A field drone has a floodlight on each front leg. Two of these parts, face to face, hold each lamp.

- The leg is a painted aluminium tube, 25 mm in diameter and straight here. Its axis is the datum.
- The lamp has a flat lug 4 mm thick, lying in the plane through the leg's axis, with an M4 clearance hole 34 mm from that axis. The lug's end is 18 mm round.
- The lamp's body begins 14 mm beyond the hole.
- The lamp must tilt about that hole for aiming, and then stay put.
- It weighs 0.2 kg and sees rotor vibration and hard landings.
- The paint mustn't be cut through, and the lamp must be movable along the leg.
- Sun, spray and washing down.

Needed: 6,000 a year.

Both halves can be the same, so one mould makes them all. Glass-filled nylon suits it: stiff enough to clamp, and kinder to paint than metal.

Each half has a saddle of 25 mm bore with a 3 mm wall, almost 40 mm long, which keeps the clamp square on the leg. Its ears are 3.5 mm thick and stand 2 mm from the middle plane, so a pair leaves a 4 mm gap that takes the lamp's lug.

The M4 screw at 34 mm does two jobs: it pinches the lug to hold the lamp's angle, and it pulls the saddles together. A second screw 22 mm behind the leg's axis tightens the other side across an open gap, so the grip on the tube doesn't depend on the lug alone. The front ear ends 9 mm beyond the hole, clear of the lamp's body as it tilts.

The model, in OpenSCAD:

```openscad
// Lamp clamp. Half a clamp round the leg, which runs along y; the floodlight's lug lies between the long ears.

$fn = 96;

CLEAR = 4.5;     // clearance hole, M4
LEG_D = 25;
LAMP_REACH = 34;
CLAMP_H = 40;
CLAMP_GAP = 2;
CLAMP_T = 4;
CLAMP_TAIL = 22;
DRAFT = 2;
eps = 0.001;


// A convex sketch extruded to height h; it narrows toward the end by the draft.
module prism(h, draft) {
    hull() {
        linear_extrude(eps) children();
        translate([0, 0, h - eps])
            linear_extrude(eps) offset(delta = -h * tan(draft)) children();
    }
}

// A tapered end of the plate, from the full width at x = root to corners of radius r at x = tip.
module ear(root, tip, half_width, r) {
    offset(r = r) offset(delta = -r)
        polygon([
            [root, -CLAMP_H / 2], [tip, -half_width],
            [tip, half_width], [root, CLAMP_H / 2]
        ]);
}

module outline() {
    hull() {
        square([34, CLAMP_H], center = true);
        ear(17, LAMP_REACH + 9, 9, 6);
        ear(-17, -CLAMP_TAIL - 7, 8, 5);
    }
}

// A cylinder along y, round the leg's axis.
module leg(d) {
    rotate([90, 0, 0]) cylinder(d = d, h = 2 * CLAMP_H, center = true);
}

module saddle() {
    intersection() {
        leg(LEG_D + 6);
        translate([0, 0, CLAMP_GAP])
            prism(20 - CLAMP_GAP, DRAFT) square([40, CLAMP_H - 0.2], center = true);
    }
}

module screw_hole() {
    r = (CLEAR + 0.2) / 2;
    translate([0, 0, CLAMP_GAP - eps])
        cylinder(r1 = r + eps * tan(DRAFT), r2 = r - CLAMP_T * tan(DRAFT), h = CLAMP_T + eps);
}

module clamp() {
    difference() {
        union() {
            translate([0, 0, CLAMP_GAP]) prism(CLAMP_T - 0.5, DRAFT) outline();
            saddle();
        }
        leg(LEG_D);
        for (x = [LAMP_REACH, -CLAMP_TAIL])
            translate([x, 0, 0]) screw_hole();
    }
}

clamp();
```
